All positions run from the chamber end of this tube, which joins a CF40 flange to a bellows and holds a shaft's bearings.

- Flange (304): bore 25 to 2 mm, then 26 to 9.7 mm. Keep 20 mm behind it free for bolt heads.
- Front bearing 22 x 7, at 4.5 to 11.5: 444 N radial, 33 N thrust toward the chamber. It is removed that way.
- Two rear bearings 21 x 5, at 34.5 to 44.5: 724 N together. They need 0.2 end play, then a stop. A 14 mm arm passes beyond.
- Outer sleeve, starting at 33.7: thread M36 x 0.75 for 6 mm, bore 35 H7 for 3 mm, then 33.6.
- Bellows, 25 x 16, 0.08 mm sheet: starts at 48, to be joined leak-tight at its outer edge. Its end fold must flex freely.
- Helium must reach the bellows' outside.
- Vacuum inside, 1 bar outside, 150 °C bake.
- 400 a year.

Two bearing seats must line up although this tube is welded at one end. I turn it from 304 to suit the flange, weld it in, and only then bore both seats, from the chamber end. Ahead of each seat the bore is 0.2 wider, so the rings slide in freely.

A 23 mm groove takes a standard 22 x 1 circlip, which carries the 33 N thrust and lets the front bearing out. Behind the rear pair, an 18.5 throat leaves a shoulder as the stop and clears the 14 mm arm.

The collar has the M36 x 0.75 thread, then a 34.98 pilot that centres the sleeve better than a thread can. Two 2.2 holes through the collar let helium in around the bellows.

The bellows end is a lip 0.3 thick and 25 across, with a 1.5 groove behind it. Such a thin edge melts together with the thin sheet instead of drawing the heat away. Inside the lip the face falls away by 0.5, to leave room for the end fold.

CAD program (FreeCAD, mm):

```python
"""Neck."""

import math
import FreeCAD as App
import Part
from FreeCAD import Vector

EDGE, CHAMFER = 0.3, 0.5
SLIP = 0.02  # play of a spigot in its bore
FRONT_OD, FRONT_WIDTH = 22, 7  # 608
REAR_OD, REAR_WIDTH = 21, 5  # 6801
CLIP_GROOVE, CLIP_SLOT, CLIP_THICK = 23, 1.1, 1  # DIN 472, 22 x 1
FLANGE_T = 12.7
STEP_DEPTH = 3
NECK_D, NECK_FREE = 26, 24
SPIGOT_D, SPIGOT_L = 25, 2  # weld seam in the flange
COLLAR_D = 36
THREAD_L = 6
PILOT_D, COLLAR_L = 35, 9  # centres and stops the sleeve
VENTS, VENT_D, VENT_R, VENT_START = 2, 2.2, 15.5, 60  # helium test ports
FRONT_SEAT = 4.5  # neck's nose to the front bearing
BEARING_GAP, END_PLAY, THROAT_D = 23, 0.2, 18.5  # between and behind the shaft's bearings
EASE = 0.2  # the bore is this much wider ahead of each seat
BELLOWS_OD = 25
LIP_T, LIP_ROOT_D, LIP_GROOVE, LIP_H = 0.3, 23, 1.5, 5.3
DISH = 0.5  # inside the lip the face falls away from the diaphragm
FRONT_AT = STEP_DEPTH + FRONT_SEAT
REAR_AT = FRONT_AT + FRONT_WIDTH + BEARING_GAP
REAR_END = REAR_AT + 2 * REAR_WIDTH
SLEEVE_AT = FLANGE_T + NECK_FREE
NECK_END = SLEEVE_AT + COLLAR_L + LIP_H
NECK_L = NECK_END - STEP_DEPTH
COLLAR_Z = SLEEVE_AT - STEP_DEPTH
FRONT_STOP = FRONT_SEAT + FRONT_WIDTH + 1
REAR_STOP = REAR_END + END_PLAY - STEP_DEPTH


def outline(*corners):
    """Points (diameter, z) of a turned outline; a corner's third number is its chamfer."""
    points = []
    for i, (d, z, *size) in enumerate(corners):
        if not size:
            points.append((d, z))
            continue
        for d2, z2, *_ in (corners[i - 1], corners[(i + 1) % len(corners)]):
            share = size[0] / math.hypot((d2 - d) / 2, z2 - z)
            points.append((d + (d2 - d) * share, z + (z2 - z) * share))
    return points


def turned(*corners):
    """The solid of a turned outline, about the Z axis."""
    points = [Vector(d / 2, 0, z) for d, z in outline(*corners)]
    section = Part.Face(Part.makePolygon(points + points[:1]))
    return section.revolve(Vector(0, 0, 0), Vector(0, 0, 1), 360)


def ring(bore, od, start, width):
    return turned((bore, start), (od, start), (od, start + width), (bore, start + width))


rear_seat, groove = REAR_AT - STEP_DEPTH, FRONT_SEAT - CLIP_THICK
neck = turned(
    (SPIGOT_D - SLIP, 0, EDGE), (SPIGOT_D - SLIP, SPIGOT_L), (NECK_D - SLIP, SPIGOT_L), (NECK_D - SLIP, COLLAR_Z),
    (COLLAR_D, COLLAR_Z, CHAMFER), (COLLAR_D, COLLAR_Z + THREAD_L - 2 * CHAMFER),
    (PILOT_D - SLIP, COLLAR_Z + THREAD_L - CHAMFER), (PILOT_D - SLIP, COLLAR_Z + COLLAR_L, EDGE),
    (BELLOWS_OD, COLLAR_Z + COLLAR_L), (BELLOWS_OD, NECK_L), (LIP_ROOT_D, NECK_L),
    (THROAT_D, NECK_L - DISH), (THROAT_D, REAR_STOP), (REAR_OD, REAR_STOP),
    (REAR_OD, rear_seat), (REAR_OD + EASE, rear_seat - 1), (REAR_OD + EASE, FRONT_STOP + 1), (FRONT_OD, FRONT_STOP),
    (FRONT_OD, FRONT_SEAT), (FRONT_OD + EASE, groove), (FRONT_OD + EASE, 0, EDGE))
neck = neck.cut(ring(LIP_ROOT_D, COLLAR_D, NECK_L - LIP_T - LIP_GROOVE, LIP_GROOVE))
neck = neck.cut(ring(REAR_OD, CLIP_GROOVE, groove, CLIP_SLOT))
for i in range(VENTS):
    angle = math.radians(VENT_START + i * 360 / VENTS)
    at = Vector(VENT_R * math.cos(angle), VENT_R * math.sin(angle), 0)
    neck = neck.cut(Part.makeCylinder(VENT_D / 2, NECK_L, at))

result = neck
Part.show(result)
```
